Design the hoop that rises at the switch end of a wheeled dust collector. It shields the switch from knocks and steadies the fan housing. Indoor use, 4,000 a year.

Datum: midway between the two leg joints, at joint height. y runs along the span.

- Legs stand at y = ±141 on upright tubes of 19 mm, flush outside. From each a 15 mm round plug rises 30 mm, with an M4 thread 15 mm up that faces away from the machine.
- The housing lies against the inner side of the leg at y = -141 and is tied to it by an M8 bolt along y, 64 mm up, in a steel sleeve 12 mm across and 23 mm long.
- The switch box reaches 117 mm above the datum. A hand must reach the switch through the hoop.
- Nothing may stand more than 300 mm above the datum.
- Worst load: 1,200 N at the M8 bolt, pulling the leg up off its plug, when the machine hangs on a wall.

The hoop has to be open in the middle and strong at one leg, which suits a single bent tube. S235 of 19 x 1.8 mm sits flush on the uprights and slides over the plugs with 0.4 mm of play.

Its crown has its centreline 174 mm up. The underside is then 47 mm above the switch box, so a hand passes through while timber meets the tube first. Both bends have a 45 mm radius and begin 129 mm up, well above the bolt.

The wall load pulls one leg with 1,200 N, 9.5 mm off centre: about 42 MPa in the full tube, more at the bolt hole. On the M4 screw's 8.8 mm² it is 137 MPa in shear.

Holes are drilled after bending: 4.8 mm in the outer wall of each leg for the M4 screw, and 12.4 mm through both walls for the sleeve, which keeps the bolt from crushing the tube. The hoop is powder coated.

The model, in FreeCAD:

```python
"""High hoop. The span lies along x here, which is the brief's y; -y faces away from the machine.

z = 0 is the joint, as in the brief, but JOINT_Z, HIGH_HOOP_Z and STAY_Z are heights from the floor.
"""

import math

import FreeCAD as App
import Part
from FreeCAD import Vector

PLAY = 0.4  # across each fit of cut, drawn or welded pieces
TUBE_D, BEND_R = 19, 45
FRAME_W = 282
JOINT_Z = 142
HIGH_HOOP_Z = 316
JOINT_SCREW_UP = 15
TUBE_WALL = 1.8
JOINT_CLEAR = 4.8
CRUSH_D = 12
STAY_Z = 206


def tube_u(span, rise):
    """A U of frame tube in the XZ plane, with its ends on z = 0."""
    x = span / 2
    bend_x, bend_z = x - BEND_R, rise - BEND_R
    mid = BEND_R * math.sqrt(0.5)
    path = Part.Wire(
        [
            Part.LineSegment(Vector(-x, 0, 0), Vector(-x, 0, bend_z)).toShape(),
            Part.Arc(
                Vector(-x, 0, bend_z),
                Vector(-bend_x - mid, 0, bend_z + mid),
                Vector(-bend_x, 0, rise),
            ).toShape(),
            Part.LineSegment(Vector(-bend_x, 0, rise), Vector(bend_x, 0, rise)).toShape(),
            Part.Arc(
                Vector(bend_x, 0, rise),
                Vector(bend_x + mid, 0, bend_z + mid),
                Vector(x, 0, bend_z),
            ).toShape(),
            Part.LineSegment(Vector(x, 0, bend_z), Vector(x, 0, 0)).toShape(),
        ]
    )

    def sweep(radius):
        profile = Part.Wire(Part.makeCircle(radius, Vector(-x, 0, 0)))
        return path.makePipeShell([profile], True, False)

    return sweep(TUBE_D / 2).cut(sweep(TUBE_D / 2 - TUBE_WALL))


def hoop(top):
    """A hoop that reaches that height; its screw holes face -y."""
    screw_holes = [
        Part.makeCylinder(JOINT_CLEAR / 2, TUBE_D, Vector(x, 0, JOINT_SCREW_UP), Vector(0, -1, 0))
        for x in (-FRAME_W / 2, FRAME_W / 2)
    ]
    return tube_u(FRAME_W, top - JOINT_Z).cut(screw_holes)


stay_hole = Part.makeCylinder(
    (CRUSH_D + PLAY) / 2,
    2 * TUBE_D,
    Vector(-FRAME_W / 2 - TUBE_D, 0, STAY_Z - JOINT_Z),
    Vector(1, 0, 0),
)

result = hoop(HIGH_HOOP_Z).cut(stay_hole)
Part.show(result)
```
